Please design the bottom tray of a three-level furnace fixture. Datum: centre of its underside.

- It stands on a flat 900 x 600 mm grate without overhang, and is also carried on forks.
- Five loose posts stand in it, at (±420, ±270) and (0, 0), feet at Z 5. Each is a cross, 32 mm over 9 mm ribs. Its foot has toes 7 mm high, then a 24 mm neck 8 mm high. Posts must lift out by hand when turned 45 degrees, never otherwise.
- Sleeves, 58 mm outside and 34 mm bore, stand round each post at Z 44.
- A mesh liner lies at Z 40, with an 81 mm centre hole and its corners cut out, clear of the outer sockets and sleeves.

Loads: 60 kg on the mesh; 1,800 N on the five sleeve seats, mostly the centre; 300 N sideways on a post 560 mm up. It cycles to 580 °C in nitriding gas. Nothing may collect liquid. Limit 40 kg; 200 a year.

Uneven heating cracks stiff castings, so I look for even walls that can give. The tray is investment cast in 1.4848, the cast relative of 310, with 7 mm ribs and a 9 mm rim that feeds their junctions. Ribs meet in 46 mm rings with open middles instead of solid crossings, and a notch 24 mm wide in each side lets the rim grow. Junction fillets are only R3, to keep them light.

Each socket is 56 mm outside, clear of the liner's hole, with a 33 mm bore for the 32 mm post. A 24 mm wide step holds the foot at Z 5 and leaves a drain on each side. Two catches, 26 mm apart, start at Z 14. The toes end at Z 12, so a post lifts 2 mm and stops; turned 45 degrees, its flutes clear the catches.

The sockets stand 4 mm above the ribs, so only five small seats are milled. Low lugs, 22 mm high, square off the corners.

The part in CadQuery (millimetres):

```python
"""Base tray."""

import math
import cadquery as cq

EDGE_R = 1.5
ROOT_R = 0.5
DRAFT = 1  # the trays' walls thin both ways from a parting at half their depth
BASE_L, BASE_W, BASE_H = 900, 600, 40  # hearth of a 900 x 600 chamber furnace
RIM, RIB = 9, 7  # the rim is the thicker, so that it feeds the tees where the ribs meet it
TEE_R = 3  # small fillets keep the ribs' junctions light
POST_X, POST_Y = 420, 270
SOCKET_D, SOCKET_H = 56, 44
SOCKET_BORE, STEP_W, STEP_H = 33, 24, 5  # a post stands loose in its as-cast socket, on a step with a drain on each side
CATCH_W, CATCH_H, CATCH_GAP, CATCH_PLAY = 8, 6, 26, 2  # two bayonet catches keep it from being drawn out
CORNER_CUT, LUG_H, LUG_R, LUG_SET_BACK = 76, 22, 26, 1
NOTCH_W, NOTCH_DEPTH, NOTCH_R = 24, 36, 14
RING_D, RING_PITCH_X, RING_PITCH_Y = 46, 117, 109
RINGS = [(i * RING_PITCH_X, j * RING_PITCH_Y) for i in range(-3, 4) for j in range(-2, 3) if (abs(i), abs(j)) not in ((0, 0), (3, 2))]
LOOP_R = 40  # corners of the inner rib
TOE_H = 7
POSTS = [(-POST_X, -POST_Y), (POST_X, -POST_Y), (POST_X, POST_Y), (-POST_X, POST_Y), (0, 0)]
CATCH_Z = STEP_H + TOE_H + CATCH_PLAY


def rounded_block(length, width, height, r):
    """A block on the XY plane with its upright edges rounded."""
    return cq.Workplane("XY").rect(length, width).extrude(height).edges("|Z").fillet(r)


def on_side(edge):
    """Whether an upright edge lies on a side of the base's rectangle."""
    c = edge.Center()
    return abs(abs(c.x) - BASE_L / 2) < 1e-3 or abs(abs(c.y) - BASE_W / 2) < 1e-3


loop_x, loop_y = 3 * RING_PITCH_X, 2 * RING_PITCH_Y
outline = (
    cq.Workplane("XY")
    .rect(BASE_L, BASE_W)
    .extrude(BASE_H)
    .edges("|Z")
    .chamfer(CORNER_CUT)
    # a notch in each side lets the rim grow
    .pushPoints([(0, -BASE_W / 2), (0, BASE_W / 2)])
    .slot2D(2 * NOTCH_DEPTH, NOTCH_W, 90)
    .cutBlind(BASE_H)
    .pushPoints([(-BASE_L / 2, 0), (BASE_L / 2, 0)])
    .slot2D(2 * NOTCH_DEPTH, NOTCH_W)
    .cutBlind(BASE_H)
    .edges("|Z")
    .filter(on_side)
    .fillet(NOTCH_R)
    .faces(">Z")
    .edges()
    .fillet(EDGE_R)
)

# ribs meet in rings
ribs = (
    rounded_block(2 * loop_x + RIB, 2 * loop_y + RIB, BASE_H, LOOP_R + RIB / 2)
    .cut(rounded_block(2 * loop_x - RIB, 2 * loop_y - RIB, BASE_H, LOOP_R - RIB / 2))
    .rarray(RING_PITCH_X, 1, 5, 1)
    .rect(RIB, BASE_W)
    .extrude(BASE_H)
    .rarray(1, RING_PITCH_Y, 1, 3)
    .rect(BASE_L, RIB)
    .extrude(BASE_H)
    .rarray(2 * (loop_x - LOOP_R), loop_y + BASE_W / 2, 2, 2)
    .rect(RIB, BASE_W / 2 - loop_y)
    .extrude(BASE_H)
    .rarray(loop_x + BASE_L / 2, 2 * (loop_y - LOOP_R), 2, 2)
    .rect(BASE_L / 2 - loop_x, RIB)
    .extrude(BASE_H)
)
for x, y in POSTS[:4]:
    heel = cq.Vector(math.copysign(loop_x - LOOP_R, x), math.copysign(loop_y - LOOP_R, y), 0)
    reach = cq.Vector(x, y, 0) - heel
    ribs = ribs.union(
        cq.Workplane(cq.Plane(heel, reach.normalized(), cq.Vector(0, 0, 1)))
        .moveTo((LOOP_R + reach.Length) / 2, 0)
        .rect(reach.Length - LOOP_R, RIB)
        .extrude(BASE_H)
    )
ribs = (
    ribs.pushPoints(RINGS)
    .circle(RING_D / 2)
    .extrude(BASE_H)
    .pushPoints(POSTS)
    .circle(SOCKET_D / 2 + ROOT_R)
    .extrude(BASE_H)
)
cells = (
    outline.faces("<Z")
    .wires()
    .toPending()
    .offset2D(-RIM)
    .extrude(BASE_H, combine=False)
    .cut(ribs)
)

# the openings' corners are rounded for casting, and they narrow from both faces to the parting
cores = (
    cells.faces("<Z")
    .wires()
    .toPending()
    .offset2D(-TEE_R)
    .offset2D(TEE_R)
    .pushPoints(RINGS)
    .circle(RING_D / 2 - RIB)
    .extrude(BASE_H / 2, taper=DRAFT, combine=False)
)

# low lugs square off the corners
lugs = (
    rounded_block(BASE_L - 2 * LUG_SET_BACK, BASE_W - 2 * LUG_SET_BACK, LUG_H, LUG_R)
    .intersect(
        cq.Workplane("XY")
        .rarray(BASE_L, BASE_W, 2, 2)
        .rect(2 * CORNER_CUT, 2 * CORNER_CUT)
        .extrude(LUG_H)
    )
    .faces(">Z")
    .edges()
    .fillet(EDGE_R)
)
sockets = (
    cq.Workplane("XY")
    .pushPoints(POSTS)
    .circle(SOCKET_D / 2)
    .extrude(SOCKET_H)
    .faces(">Z")
    .edges()
    .fillet(EDGE_R)
)
catches = (
    cq.Workplane("XY", origin=(0, 0, CATCH_Z))
    .pushPoints([(x + side * (CATCH_GAP + RIB) / 2, y) for x, y in POSTS for side in (-1, 1)])
    .rect(RIB, CATCH_W)
    .extrude(CATCH_H)
)
tray = (
    outline.union(lugs)
    .union(sockets)
    .pushPoints(POSTS)
    .circle(SOCKET_BORE / 2)
    .cutBlind(SOCKET_H)
    .pushPoints(POSTS)
    .rect(STEP_W, SOCKET_BORE + RIB)
    .extrude(STEP_H)
    .union(catches)
    .cut(cores)
    .cut(cores.mirror("XY", (0, 0, BASE_H / 2)))
)

result = tray
```
